A toy's mechanical record player has a two-part case, and this front half must hold its moving parts in place and let the cone's sound out, 100,000 a year. From the cone's centre on the joint plane (x, z in mm), the case spans x ±31.5 and z −51 to 25.5, with screws of 2.2 mm from behind at (±27.8, −43.2) and (−27.8, 21.5), each in a socket 3.92 across and 1 deep; 3 mm shafts lie in the joint along x at z 21, borne at x ±18, and at z −32, borne in the side walls. A 2 mm pivot pin at (26, 0.25), which ends 1.1 ahead of the joint, needs that end steadied, the tone arm on it rocks on a face 1.7 behind the joint, springs 3.7 across and 12.2 long push back at the centre, from 10.3 ahead of the joint and adjustable from outside, and at (25.5, 14.5), from 12.2 ahead, and chest posts, which take 2.2 mm screws from behind, meet the lid at (±35.8, −10), 15.3 ahead.

Closing the lid should finish the mechanism, so everything it holds opens towards the joint. It is an ABS tray 15.3 mm deep, which brings its face onto the chest posts, with a 1.5 mm front and side walls that thin with their draft from 1.6 mm there to 1.3 mm at the joint.

Half bearings of 3.25 mm close over both shafts. A boss with a 2.15 mm hole slips over the pivot pin's end, and the tone arm rocks on its face. The screw bosses end in 3.8 mm spigots, which line the two halves up before the screws go in.

The centre spring must be set once the case is shut. It therefore bears on an M5 screw in a 10 mm boss, tapped after moulding because the thread can't be drawn straight out. The other spring's end coil grips a 3.3 mm post, so it stays put while the lid is fitted.

Eight 4 mm holes on a 12.5 mm radius, about 100 mm² in all, let the sound past the boss. Two flat ears carry the mounting screws.

The part in CadQuery (millimetres):

```python
"""Voice lid. The cone's centre on the joint plane is at (0, -15.2, 166); y points back and z up."""

import math
import cadquery as cq

THIN = 1.5
DRAFT = 1.0
RIB_DRAFT = 0.6
SMALL = dict(pilot=1.7, clear=2.5, boss=4.8)  # tapping screw 2.2
SHAFT = 2.0
GRILLE_Z = 166.0
CASE_HALF = 31.5
CASE_Z = (115.0, 191.5)
CASE_JOINT = -15.2
LID_FRONT = -30.5
CASE_SCREWS, VOICE_EAR = [(-27.8, 122.8), (27.8, 122.8), (-27.8, 187.5)], (35.8, 156.0)
CASE_SPIGOT = (3.8, 1.0)
RECORD_Z = 146.0
GROOVE_R = (26.5, 14.0)
TONE_LONG = 26.0
TONE_Y = (-13.0, -11.6, -9.4)
TONE_PIVOT = (TONE_LONG, RECORD_Z + sum(GROOVE_R) / 2)
TONE_ROCK_Y = TONE_Y[0] - 0.4
CONE_T = 0.3
FRAME_Z = 134.0
SET_SCREW_D, SET_SCREW_TIP = 5.0, LID_FRONT + 5.0
LEVER_Z = 187.0
LEVER_RIB = 18.0
LEVER_SPRING = (25.5, 180.5)
LEVER_D = 3.0
VOICE_SPRING = dict(wire=0.25, outer=3.7, fitted=TONE_Y[0] - CONE_T - SET_SCREW_TIP)  # 0.3 to 0.4 N on the needle


def tan(degrees):
    return math.tan(math.radians(degrees))


def back(y, z=0):
    """A workplane that faces back (+y), with its local x along -x and its local y along z."""
    return cq.Workplane(cq.Plane(origin=(0, y, z), xDir=(-1, 0, 0), normal=(0, 1, 0)))


def turn(profile, *centres):
    """Revolves a profile of (radius, y) about each centre (x, z)."""
    solid = cq.Workplane("XY").polyline(profile).close().revolve(360, (0, 0, 0), (0, 1, 0)).val()
    return cq.Workplane("XY").newObject([solid.translate(cq.Vector(u, 0, v)) for u, v in centres])


def bore(mouth, end, d, *centres, lead=0.3, draft=0.0):
    """A hole towards the front with a lead-in chamfer at its mouth."""
    r = d / 2
    profile = [(0, mouth + 0.01), (r + lead + 0.01, mouth + 0.01), (r, mouth - lead), (r - (mouth - end) * tan(draft), end), (0, end)]
    return turn(profile, *centres)


def peg(root, end, d, *centres, lead=0.3, draft=0.0):
    """A peg or boss towards the back, d across at its chamfered tip."""
    r = d / 2
    return turn([(0, root), (r + (end - root) * tan(draft), root), (r, end - lead), (r - lead, end), (0, end)], *centres)


def case_outline(inset=0.0):
    """The outline of the case, moved in by inset."""
    low, side = (15, CASE_Z[0]), (CASE_HALF, CASE_Z[0] + 3.5)
    slope = math.atan2(side[1] - low[1], side[0] - low[0])
    half = [
        (low[0] - inset * math.tan(slope / 2), low[1] + inset),
        (side[0] - inset, side[1] + inset * math.tan(math.pi / 4 - slope / 2)),
        (CASE_HALF - inset, CASE_Z[1] - inset),
    ]
    points = half + [(-u, v) for u, v in reversed(half)]
    return (
        cq.Sketch()
        .polygon(points + points[:1])
        .vertices("<Y")
        .fillet(10 - inset)
        .reset()
        .vertices("<X or >X")
        .fillet(4 - inset)
        .reset()
    )


def cross_bore(half, z):
    """A bearing groove for a lever's shaft, across the joint plane."""
    return cq.Workplane("YZ", origin=(0, CASE_JOINT, z)).circle((LEVER_D + 0.25) / 2).extrude(half, both=True)


floor, centre, (x, z) = LID_FRONT + THIN, (0, GRILLE_Z), VOICE_EAR
depth = CASE_JOINT - floor
spread = depth * tan(RIB_DRAFT)

# shell and ears
body = back(LID_FRONT).placeSketch(case_outline()).extrude(CASE_JOINT - LID_FRONT, taper=RIB_DRAFT)
body = body.cut(
    cq.Workplane("XZ", origin=(0, CASE_JOINT, 0)).placeSketch(case_outline(1.6 - spread)).extrude(depth, taper=RIB_DRAFT)
)
ears = cq.Sketch().rect(2 * (x + 3.5), 10).vertices().fillet(3.5).reset()
body = body.union(back(LID_FRONT, z).placeSketch(ears).extrude(THIN, taper=DRAFT))

# lever and frame bearings
rib_z = (LEVER_Z - 3.2, CASE_Z[1] - 1)
ribs = (
    back(floor, sum(rib_z) / 2)
    .pushPoints([(-LEVER_RIB, 0), (LEVER_RIB, 0)])
    .rect(1.2 + 2 * spread, rib_z[1] - rib_z[0] + 2 * spread)
    .extrude(depth, taper=RIB_DRAFT)
)
body = body.union(ribs).cut(cross_bore(LEVER_RIB + 2, LEVER_Z)).cut(cross_bore(CASE_HALF + 1, FRAME_Z))

# bosses and pegs
spring_seat = CASE_JOINT - VOICE_SPRING["fitted"]
spring_grip = VOICE_SPRING["outer"] - 2 * VOICE_SPRING["wire"] + 0.1
body = (
    body.union(peg(floor, CASE_JOINT, SMALL["boss"], *CASE_SCREWS, draft=RIB_DRAFT))
    .union(peg(CASE_JOINT - 1, CASE_JOINT + CASE_SPIGOT[1], CASE_SPIGOT[0], *CASE_SCREWS, lead=0.2))
    .union(peg(floor, TONE_ROCK_Y - 0.1, 4.6, TONE_PIVOT, draft=RIB_DRAFT))
    .union(peg(floor, SET_SCREW_TIP + 2, 2 * SET_SCREW_D, centre, draft=DRAFT))
    .union(peg(floor, spring_seat, 4.4, LEVER_SPRING, lead=0.1))
    .union(peg(floor, spring_seat + 1.2, spring_grip, LEVER_SPRING))  # grips the spring's end coil
    .union(peg(floor, CASE_JOINT - 5, 2.6, LEVER_SPRING, draft=RIB_DRAFT))
)

# holes
through = THIN + 1.1
body = (
    body.cut(bore(CASE_JOINT + CASE_SPIGOT[1], floor + 1, SMALL["pilot"] + 0.1, *CASE_SCREWS, draft=0.5))
    .cut(bore(TONE_ROCK_Y - 0.1, floor + 1, SHAFT + 0.15, TONE_PIVOT, lead=0.4, draft=0.5))
    .cut(back(LID_FRONT - 1, GRILLE_Z).polarArray(12.5, 0, 360, 8).circle(2).extrude(through))
    .cut(back(LID_FRONT - 1, z).pushPoints([(-x, 0), (x, 0)]).circle(SMALL["clear"] / 2).extrude(through))
    .cut(back(LID_FRONT - 1, GRILLE_Z).circle(SET_SCREW_D / 2).extrude(SET_SCREW_TIP + 3 - (LID_FRONT - 1)))  # tapped M5
)

result = body
```
